- A quadcopter's folding arm is locked by a lever and a push rod. This part joins the rod's inner end to the arm and lets it swing.
- It turns in a reamed 7 mm hole through an aluminium lug 14.6 mm wide. A slot 5 mm wide splits the lug at its middle.
- The rod is 4 mm, threaded M4, and enters through the slot square to the hole. It may lie up to 0.5 mm off the slot's middle.
- The lever's sides pass the lug with 0.3 mm to spare, so nothing may stick out of the hole.
- Load: about 1 kN of push along the rod when locked, and up to 1.25 kN in a hard landing.
- Motion: about 165 degrees each time the arm is folded, by hand, in dust.
- Needed: 800 a year.

The part is a short cross pin with a threaded hole through its middle. It is turned from stainless 420, tapped across in a jig, hardened to 32 HRC, ground and blackened, so that it resists wear from dust in the lug.

The diameter is 6.96 mm, which gives 0.04 mm of running play in the reamed hole. The length is 13.4 mm: with the rod 0.5 mm off centre, one end reaches 7.2 mm from the lug's middle, still inside its 7.3 mm half width. A pin as long as the lug would stick out and catch the lever.

Outside the 5 mm slot and without the end chamfers, 7.8 mm of pin bears on the lug, so 1.25 kN gives about 23 MPa. The M4 thread runs right across the pin, so the rod can be screwed through to set its length. Chamfers of 0.3 mm lead the ends into the hole.

The part in build123d (millimetres):

```python
"""Inner trunnion."""

from build123d import *

PLAY = 0.04  # comes off a pin that runs in a reamed hole
INNER_TRUNNION_D = 7
ROD_D = 4
LEAD_IN = 0.3
INNER_TRUNNION_L = 13.4  # it stays inside the lug wherever the rod lies in its slot

with BuildPart() as trunnion:
    Cylinder((INNER_TRUNNION_D - PLAY) / 2, INNER_TRUNNION_L)
    chamfer(trunnion.edges().filter_by(GeomType.CIRCLE), LEAD_IN)
    Cylinder(ROD_D / 2, 2 * INNER_TRUNNION_D, rotation=(0, 90, 0), mode=Mode.SUBTRACT)

result = trunnion.part
```
